The short strap of a cargo buckle loops round this bar, which spans the tail of the buckle's frame.
- Frame walls: 2.5 mm thick, 52 mm apart inside and 57 mm over all, with 12.5 mm holes. They must stay free of side pressure, or they would pinch the strap.
- Strap: 50 mm wide; its sewn loop takes a bar up to 14 mm thick. Pull 16.3 kN, spread over the width.
- The user changes worn straps with ordinary spanners.
- It is closed by a bought M10 nylon-insert nut, 11.4 mm high.
- The folded lever passes 11 mm from the bar's axis, in the space 34.1 to 36.6 mm from the buckle's mid-plane.
- Rain and road salt; 200,000 a year.

The strap bends the bar between the walls: 8.15 kN × 14.75 mm = 120 N m. At 12 mm diameter that is 710 MPa, and at 10 mm it would be 1,220 MPa. So the shank is 12 mm, of 23MnB4 hardened to class 10.9, which yields at about 940 MPa.

The shank stays plain for the full 57 mm over the walls. The strap then never rubs on a thread, and the M10 nut seats on the shoulder and cannot draw the walls in. The threaded end is 15 mm long, 3.6 mm more than the nut. It starts with an undercut of 7.7 mm diameter, so that the nut can run right up to the shoulder.

The hexagon head is 18 mm across flats, a common spanner size. Its corners reach 10.4 mm from the axis, inside the 11 mm that the lever leaves. Head and steps are cold headed, the undercut is turned and the thread is rolled, which suits the volume; zinc follows hardening.

CAD program (OpenSCAD, mm):

```openscad
// Anchor bolt. Its axis is z; z = 0 is under the head, on a wall's outer face, 28.5 mm from the buckle's mid-plane, and the shank runs toward -z.

$fn = 96;

T = 2.5;
WALL_X = 26;
BOLT_D = 12;
HEAD_AF = 18;
HEAD_H = 7.5;
SHANK_L = 2 * (WALL_X + T);  // plain through both walls; the nut seats on its shoulder and can't draw them in
THREAD_D = 10;
THREAD_L = 15;
UNDERCUT_D = 7.7;
UNDERCUT_L = 3.8;

// The round head, as [radius, height] corners, that the hexagon is cut from.
function hexagon_crown(flats, height) =
    let (r = flats / 2)
    [[0, 0], [r - 0.5, 0], [r + 2, 1.2], [r + 2, height - 2], [r - 1.5, height], [0, height]];

module hexagon(flats, height) {
    intersection() {
        cylinder(d = flats / cos(30), h = height, $fn = 6);
        rotate_extrude() polygon(hexagon_crown(flats, height));
    }
}

module shank() {
    top = HEAD_H / 2;  // sunk into the head
    undercut_z = -SHANK_L - UNDERCUT_L;
    end_z = -SHANK_L - THREAD_L;

    rotate_extrude()
        polygon([
            [0, end_z],
            [THREAD_D / 2, end_z],
            [THREAD_D / 2, undercut_z],
            [UNDERCUT_D / 2, undercut_z],
            [UNDERCUT_D / 2, -SHANK_L],
            [BOLT_D / 2, -SHANK_L],
            [BOLT_D / 2, top],
            [0, top]
        ]);
}

module bolt() {
    union() {
        shank();
        hexagon(HEAD_AF, HEAD_H);
    }
}

bolt();
```
